Friction rings are needed for the holding brake of a servo motor, one on each side of its steel disc: 24,000 a year.

- Disc: 119 mm outside diameter. Its square opening is 64.2 mm across flats, with corners rounded to 3 mm, and reaches 44.2 mm from the axis at the corners. The ring is bonded to the disc's flat, ground face.
- Counterface: ground steel, from 39 mm radius outward. Fixed spacers begin at a radius of 60 mm.
- Nine springs press the faces together with 1,480 N in all.
- Each ring must hold 22.5 N m at rest.
- Surroundings: close to 100 °C, dry, inside a closed housing.
- The brake's air gap is only 0.25 mm, so thickness must be even.

Torque grows with radius, so the ring goes as far out as the disc allows: 59 mm, just inside its edge. The inner radius is 45 mm, which clears the corners of the square opening and keeps the whole ring supported.

With a mean radius of 52 mm and a phenolic friction compound of 0.35 on steel, one face holds 0.35 × 1,480 × 0.052 = 27 N m against the 22.5 needed. Below a friction of 0.29 it would fall short, so the compound and its running-in have to be tested. The pressure is about 0.33 MPa, and the bond sees only 0.11 MPa of shear.

A phenolic compound is hot-pressed from a weighed charge. The rim and bore lean by 2.5° so that the ring leaves its die. It is then faced to 2 mm, which gives the even thickness that a 0.25 mm gap demands and removes the slippery resin skin.

CAD program (OpenSCAD, mm):

```openscad
// Brake lining.

$fn = 180;

CORE_DRAFT = 2.5;
LINING_R0 = 45;
LINING_R1 = 59;
LINING_T = 2;

// How far a drafted wall leans over its height.
function slope(height, angle) = height * tan(angle);

thickness = LINING_T;

lean = slope(thickness, CORE_DRAFT);

rotate_extrude()
    polygon([
        [LINING_R0, 0],
        [LINING_R1, 0],
        [LINING_R1 - lean, thickness],
        [LINING_R0 + lean, thickness]
    ]);
```
